- Joins a welding robot's elbow joint to its forearm roll joint, and houses the roll drive.
- Datum: elbow axis along y, x along the forearm, z up.
- Elbow reducer on the face y −50: 133 mm spigot, twelve M6 on 146 mm. Its motor on y +20: 110 mm pilot, four M8 on 145 mm.
- Roll axis: along x at z 200. Its reducer seats at x 258: 142 mm flange, twelve M5 on 132 mm, 100 mm body behind.
- Roll motor: axis at y −107, z 200. Its bracket stands on the plane y −76, through which the belt passes; a cap closes that side.
- Torch cable: enters from behind on the roll axis, through a 98 × 96 mm cover at x 92.
- Wire feeder's bracket: on y +82, four M6 at 50 × 60 mm about x 195, z 205. Encoder board: under the cap, two M3 70 mm apart about x 174, z 250.
- End stops: a 40 mm buffer on the lower arm, 114 mm from the elbow axis.
- Peak torque: elbow 1,020 N m, roll 180 N m.
- IP56; 300 a year.

This piece rides at the end of the lower arm, so its weight loads the shoulder. A356 aluminium weighs well under half as much as iron, and sand casting suits a hollow shape at 300 a year.

The form is a 170 mm hub for the elbow joint, a hollow strut, and a gearbox room with 7 mm walls. The main core stands in the three openings that the function needs anyway: belt side, rear and front. A second core makes the elbow bore.

Between the strut's hollow and the 179 mm recess milled for the elbow motor stands 6 mm of wall. A hollow 4.2 mm nearer the elbow axis would leave 1.8 mm. That is too thin for a wall that keeps water out, since a sand core can shift by a millimetre or more.

Both reducers locate in H7 seats milled after casting, which puts the two axes 200 mm apart. The elbow reducer's twelve M6 screws, class 12.9 at about 15 kN each, hold 12 × 15 × 0.15 × 0.073 = 2.0 kN m by friction, nearly twice the peak.

Two cast lugs on the hub meet the arm's buffer, one for each end of travel. The cap's side is one milled plane, which also carries the motor bracket.

CAD program (CadQuery, mm):

```python
"""Elbow housing."""

import math
import cadquery as cq

ELBOW_RISE = 200
STOCK = 3  # left on cast faces that are machined
DRAFT = 1.5
LEAD_IN = 0.5


def side(y, x=0, z=0):
    """A plane across y that looks toward -y; its sketch axes are x and z."""
    return cq.Plane((x, y, z), (1, 0, 0), (0, -1, 0))


def far_side(y, x=0, z=0):
    """A plane across y that looks toward +y; its sketch axes are x and -z."""
    return cq.Plane((x, y, z), (1, 0, 0), (0, 1, 0))


def front(x, y=0, z=0):
    """A plane across x that looks forward; its sketch axes are y and z."""
    return cq.Plane((x, y, z), (0, 1, 0), (1, 0, 0))


def rear(x, y=0, z=0):
    """A plane across x that looks back; its sketch axes are y and -z."""
    return cq.Plane((x, y, z), (0, 1, 0), (-1, 0, 0))


def top(z, x=0, y=0):
    return cq.Plane((x, y, z), (1, 0, 0), (0, 0, 1))


def polar(radius, angle):
    return radius * math.cos(math.radians(angle)), radius * math.sin(math.radians(angle))


def ring_of(pcd, count, start=0):
    return [polar(pcd / 2, start + 360 * k / count) for k in range(count)]


def corners_of(width, height):
    return [(u * width / 2, v * height / 2) for u, v in ((1, 1), (-1, 1), (-1, -1), (1, -1))]


def oblong(u0, u1, v0, v1, r):
    """The four corner circles of a rounded rectangle."""
    return [(u1 - r, v1 - r, r), (u0 + r, v1 - r, r), (u0 + r, v0 + r, r), (u1 - r, v0 + r, r)]


def grown(circles, by):
    return [(u, v, r + by) for u, v, r in circles]


def slope(height, angle=DRAFT):
    return abs(height) * math.tan(math.radians(angle))


PITCH = {3: 0.5, 4: 0.7, 5: 0.8, 6: 1, 8: 1.25, 10: 1.5}
SERVO_PILOT, SERVO_PCD = 110, 145
MOTOR_PAD_D = 179
REDUCER_SPIGOT, REDUCER_SPIGOT_L = 133, 32
REDUCER_CASE_PCD, REDUCER_CASE_N, REDUCER_CASE_M = 146, 12, 6
HOUSING_FACE = -50
HOUSING_BACK, HOUSING_WALL, HOUSING_HUB_D = 20, 7, 170
STRUT = [(0, 0, 81), (236, 168, 26), (130, 150, 20), (46, 130, -30)]
STRUT_Y = (-46, 54)
GEARBOX = [(240, 254, 24), (113, 254, 24), (113, 147, 24), (218, 170, 46)]
GEARBOX_Y = (-76, 70)
GEARBOX_ROOM = [(226, 254, 17), (116, 254, 17), (116, 148, 17), (208, 167, 35)]
STRUT_ROOM = [(105, 43, 12), (226, 168, 16), (130, 150, 12), (65, 85, 10)]  # it leaves 6 of wall beside the elbow motor's recess
COLLAR_D, COLLAR_X = 152, 285
STOP_LUGS = [(-4, 22, 112), (88, 110, 122)]  # J3's stops at the hub's rim: from and to which angle, and how far out
FEEDER_BOSS_D, FEEDER_Y = 18, 82
J4_X = 258
J4_FLANGE_D = 142
J4_BODY_D = 100
BRACKET_HALF = 50
BRACKET_FOOT = 16
BRACKET_END = 252
SIDE_WINDOW = [(231, 227, 8), (205, 227, 8), (124, 218, 12), (124, 156, 12), (190, 156, 10), (231, 173, 8)]
REAR_X, REAR_COVER, REAR_OPENING = 92, oblong(-52, 46, -48, 48, 10), 76
HUB_BOARD_AT = (174, 250)
HUB_BOARD_HOLES = 70
J4_AXIS = front(0, 0, ELBOW_RISE)
J4_MOUTH = front(COLLAR_X, 0, ELBOW_RISE)
J3_MOUNT = far_side(HOUSING_BACK)
J3_SEAT_DEPTH = REDUCER_SPIGOT_L + 4
J4_SEAT_DEPTH = COLLAR_X - J4_X
HORNS = ((-77, -1), (13.5, 1))  # the motor's recess leaves two horns on the strut, whose ends are rounded: their angle round J3, and which way they point
HORN_R, HORN_T, HORN_TAPER = 2, 3, 30  # the nose; the horn's thickness there, and the angle between its flanks
FEEDER_PAD = far_side(FEEDER_Y, 195, 205)
FEEDER_SPOTS = corners_of(50, 60)


def tangents(circles):
    """A band laid anticlockwise round circles (u, v, r), with r < 0 for a hollow: for each, where it runs on, its middle, and where it runs off."""
    normals = []
    for (u, v, r), (u2, v2, r2) in zip(circles, circles[1:] + circles[:1]):
        normals.append(math.atan2(v2 - v, u2 - u) - math.acos((r - r2) / math.hypot(u2 - u, v2 - v)))
    arcs = []
    for (u, v, r), on, off in zip(circles, normals[-1:] + normals[:-1], normals):
        sweep = (off - on) % math.tau if r >= 0 else -((on - off) % math.tau)
        arcs.append([(u + r * math.cos(a), v + r * math.sin(a)) for a in (on, on + sweep / 2, off)])
    return arcs


def band(circles, plane):
    """The closed outline of lines and arcs round those circles."""
    arcs = tangents(circles)
    outline = cq.Workplane(plane).moveTo(*arcs[-1][2])
    for (_, _, r), (on, middle, off) in zip(circles, arcs):
        outline = outline.lineTo(*on)
        if r:
            outline = outline.threePointArc(middle, off)
    return outline.close()


def turned(profile, plane):
    """The solid of a closed half section (diameter, z) about the plane's normal."""
    section = cq.Plane(plane.origin, plane.xDir, plane.xDir.cross(plane.zDir))
    return (
        cq.Workplane(section)
        .polyline([(d / 2, z) for d, z in profile])
        .close()
        .revolve(360, (0, 0, 0), (0, 1, 0))
    )


def holes(plane, spots, profile):
    """The same turned hole at each of the spots."""
    tool = turned(profile, top(0)).val()
    return cq.Workplane(plane).pushPoints(spots).eachpoint(lambda loc: tool.moved(loc), True)


def drilled(plane, spots, d, depth, above=0):
    return holes(plane, spots, [(0, above), (d, above), (d, -depth), (0, -depth)])


def tapped(plane, spots, m, depth):
    core, run_out = m - PITCH[m], -depth - 2.5 * PITCH[m]
    return holes(plane, spots, [(0, 0), (m, 0), (m, -depth), (core, -depth), (core, run_out), (0, run_out)])


def zero_mark(plane):
    """A drilled spot; with its joint at zero it stands beside its fellow on the next link."""
    return holes(plane, [(0, 0)], [(0, 2), (3, 2), (3, -1.5), (0, -1.5 - 0.3 * 3)])


def slab(circles, y0, y1, edge0, edge1):
    """A side outline drawn both ways from the parting at y = 0."""
    near = band(circles, side(0)).extrude(-y0, taper=DRAFT).faces("<Y").edges().fillet(edge0)
    far = band(circles, side(0)).extrude(-y1, taper=DRAFT).faces(">Y").edges().fillet(edge1)
    return near.union(far)


def boss(d, x0, x1):
    """A round about J4's axis whose two faces lean in from the parting at y = 0."""
    lean = slope(d)
    wedge = (
        cq.Workplane(top(ELBOW_RISE - d))
        .polyline([(x1, 0), (x1 - lean, d), (x0 + lean, d), (x0, 0), (x0 + lean, -d), (x1 - lean, -d)])
        .close()
        .extrude(2 * d)
    )
    return cq.Workplane(front(x0 - 1, 0, ELBOW_RISE)).circle(d / 2).extrude(x1 - x0 + 2).intersect(wedge)


def horn_nose(angle, way):
    """The room round the nose of a horn."""
    r = HORN_R
    turn = angle + way * (90 + HORN_TAPER / 2)
    plane = cq.Plane(
        J3_MOUNT.toWorldCoords(polar((MOTOR_PAD_D + HORN_T) / 2, angle)),
        J3_MOUNT.toWorldCoords(polar(1, turn)) - J3_MOUNT.origin,
        J3_MOUNT.zDir,
    )
    outline = [(0, 3 * r, 0), (0, 0, -r), (0, -3 * r, 0), (4 * r, -3 * r, 0), (4 * r, 3 * r, 0)]
    return band(outline, plane).extrude(STRUT_Y[1] - HOUSING_BACK + 1)


def housing_skin():
    hub = turned(
        [(0, STOCK - HOUSING_FACE), (HOUSING_HUB_D, STOCK - HOUSING_FACE), (HOUSING_HUB_D + 3, 0),
         (HOUSING_HUB_D + 1, -HOUSING_BACK - STOCK), (0, -HOUSING_BACK - STOCK)],
        side(0),
    )
    hub = hub.faces("<Y").edges().fillet(2).faces(">Y").edges().fillet(3)
    collar = turned(
        [(0, 236), (COLLAR_D - 22, 236), (COLLAR_D - 1, 254), (COLLAR_D - 1, 300), (0, 300)], J4_AXIS
    ).intersect(boss(COLLAR_D + 9, 200, COLLAR_X + STOCK + 0.8))
    recess = turned(
        [(0, 0), (MOTOR_PAD_D - 2 * STOCK - 2, 0), (MOTOR_PAD_D - 2 * STOCK, 40), (0, 40)],
        far_side(HOUSING_BACK + STOCK),
    ).faces("<Y").edges().fillet(3)
    skin = (
        slab(STRUT, *STRUT_Y, 14, 14)
        .union(slab(GEARBOX, GEARBOX_Y[0] - STOCK, GEARBOX_Y[1], 2, 16))
        .union(hub)
        .union(collar)
        .cut(recess)
    )
    for a, b, reach in STOP_LUGS:
        lug = [(*polar(reach - 4, a), 4), (*polar(reach - 4, b), 4), (*polar(70, b), 4), (*polar(70, a), 4)]
        skin = skin.union(slab(lug, HOUSING_FACE + 1, 6, 2, 2))
    return skin.union(
        holes(FEEDER_PAD, FEEDER_SPOTS, [(0, 2), (FEEDER_BOSS_D, 2), (FEEDER_BOSS_D + 2, -16), (0, -16)])
    )


def housing_room():
    """The core, which stands in the three openings."""
    wall = HOUSING_WALL
    side_print = band(grown(SIDE_WINDOW, 0.5), side(GEARBOX_Y[0] + 14)).extrude(40, taper=2)
    rear_print = (
        cq.Workplane(front(63, 0, ELBOW_RISE)).circle(REAR_OPENING / 2).extrude(120 - 63).intersect(boss(90, 64, 130))
    )
    flange_d, body_d = J4_FLANGE_D - 2 * STOCK, J4_BODY_D + 4 - 2 * STOCK
    mouth, step, floor = 26, STOCK - J4_SEAT_DEPTH, -J4_SEAT_DEPTH - 21
    front_print = turned(
        [(0, mouth), (flange_d, mouth), (flange_d - 2 * slope(mouth - step), step),
         (body_d, step), (body_d - 2 * slope(step - floor), floor), (0, floor)],
        J4_MOUTH,
    ).intersect(boss(150, 200, COLLAR_X + 25))
    return (
        slab(GEARBOX_ROOM, GEARBOX_Y[0] + wall, GEARBOX_Y[1] - wall, 4, 9)
        .union(slab(STRUT_ROOM, STRUT_Y[0] + wall, STRUT_Y[1] - wall, 7, 7))
        .union(side_print)
        .union(rear_print)
        .union(front_print)
    )


def housing_bore():
    step = -HOUSING_FACE - J3_SEAT_DEPTH + STOCK
    return turned(
        [(0, 75), (REDUCER_SPIGOT - 8, 75), (REDUCER_SPIGOT - 6, -HOUSING_FACE + STOCK), (REDUCER_SPIGOT - 6, step),
         (SERVO_PILOT - 6, step), (SERVO_PILOT - 6, 0), (SERVO_PILOT - 10, -62), (0, -62)],
        side(0),
    )


def machine_faces(body):
    """Cuts the faces and bores."""
    up = STOCK + 1
    through = HOUSING_BACK - HOUSING_FACE + 1
    j3_seat = turned(
        [(0, up), (REDUCER_SPIGOT + 2 * LEAD_IN, up), (REDUCER_SPIGOT + 2 * LEAD_IN, 0), (REDUCER_SPIGOT, -LEAD_IN),
         (REDUCER_SPIGOT, -J3_SEAT_DEPTH), (SERVO_PILOT + 2 * LEAD_IN, -J3_SEAT_DEPTH),
         (SERVO_PILOT, -J3_SEAT_DEPTH - LEAD_IN), (SERVO_PILOT, -through), (0, -through)],
        side(HOUSING_FACE),
    )
    pilot_mouth = turned(
        [(0, 0), (SERVO_PILOT + 2 * LEAD_IN, 0), (SERVO_PILOT - 2 * LEAD_IN, -2 * LEAD_IN), (0, -2 * LEAD_IN)], J3_MOUNT
    )
    j4_seat = turned(
        [(0, up), (J4_FLANGE_D + 2 * LEAD_IN, up), (J4_FLANGE_D + 2 * LEAD_IN, 0), (J4_FLANGE_D, -LEAD_IN),
         (J4_FLANGE_D, -J4_SEAT_DEPTH), (J4_BODY_D + 4, -J4_SEAT_DEPTH),
         (J4_BODY_D + 4, -J4_SEAT_DEPTH - 20), (0, -J4_SEAT_DEPTH - 20)],
        J4_MOUTH,
    )
    # arm side
    body = (
        body.cut(cq.Workplane(side(HOUSING_FACE)).circle((HOUSING_HUB_D + 10) / 2).extrude(up))
        .cut(j3_seat)
        .cut(band(grown(GEARBOX, 2), side(GEARBOX_Y[0])).extrude(up))
    )
    # motor side
    body = body.cut(cq.Workplane(J3_MOUNT).circle(MOTOR_PAD_D / 2).extrude(STRUT_Y[1] - HOUSING_BACK + 1))
    for angle, way in HORNS:
        body = body.cut(horn_nose(angle, way))
    body = body.cut(pilot_mouth)
    # front
    body = body.cut(band(oblong(-80, 80, -80, 80, 79), J4_MOUTH).extrude(STOCK + 2)).cut(j4_seat)
    # rear
    return body.cut(band(grown(REAR_COVER, 1), rear(REAR_X, 0, ELBOW_RISE)).extrude(5))


def machine_holes(body):
    arm_side = side(GEARBOX_Y[0])
    gauge = top(276, 231, -62)
    bracket_spots = [(BRACKET_END - 5, ELBOW_RISE + s * (BRACKET_HALF - BRACKET_FOOT / 2)) for s in (1, -1)]
    # arm side
    body = (
        body.cut(tapped(side(HOUSING_FACE), ring_of(REDUCER_CASE_PCD, REDUCER_CASE_N), REDUCER_CASE_M, 16))
        .cut(tapped(arm_side, [(252, 217), (252, 183), (102, 240), (165, 137)], 5, 12))
        .cut(tapped(arm_side, bracket_spots, 5, 10))
        .cut(tapped(side(GEARBOX_Y[0], *HUB_BOARD_AT), [(HUB_BOARD_HOLES / 2, 0), (-HUB_BOARD_HOLES / 2, 0)], 3, HOUSING_WALL + 2))
        .cut(drilled(arm_side, [(122, 251)], 22, HOUSING_WALL + 3))
    )
    # motor side
    body = body.cut(tapped(J3_MOUNT, ring_of(SERVO_PCD, 4, 45), 8, 13))
    for z, d in ((165, 30), (198, 16)):  # the motor's plugs pass them
        body = body.cut(drilled(far_side(GEARBOX_Y[1], 135, z), [(0, 0)], d, HOUSING_WALL + 2))
    body = (
        body.cut(drilled(FEEDER_PAD, FEEDER_SPOTS, FEEDER_BOSS_D + 4, 0, above=STOCK))
        .cut(tapped(FEEDER_PAD, FEEDER_SPOTS, 6, 12))  # for the wire feeder's bracket
    )
    # front and rear
    body = (
        body.cut(tapped(front(J4_X, 0, ELBOW_RISE), ring_of(132, 12), 5, 10))
        .cut(tapped(rear(REAR_X, 0, ELBOW_RISE), [(u - 3, v) for u, v in corners_of(80, 78)], 4, 10))
    )
    # top: a gauge for the J4 belt goes in here; a screw closes it
    body = body.cut(drilled(gauge, [(0, 0)], 14, 0, above=2)).cut(tapped(gauge, [(0, 0)], 8, 10))
    # jig: J3's drain, and the zero marks of J3 and J4
    return (
        body.cut(tapped(rear(-HOUSING_HUB_D / 2 - 1.5), [(0, 0)], 10, 33))
        .cut(zero_mark(rear(-HOUSING_HUB_D / 2, HOUSING_FACE + 6)))
        .cut(zero_mark(top(ELBOW_RISE + COLLAR_D / 2 - 0.5, COLLAR_X - 5)))
    )


def make_elbow_housing():
    casting = housing_skin().cut(housing_room()).cut(housing_bore())
    return machine_holes(machine_faces(casting))


result = make_elbow_housing()
```
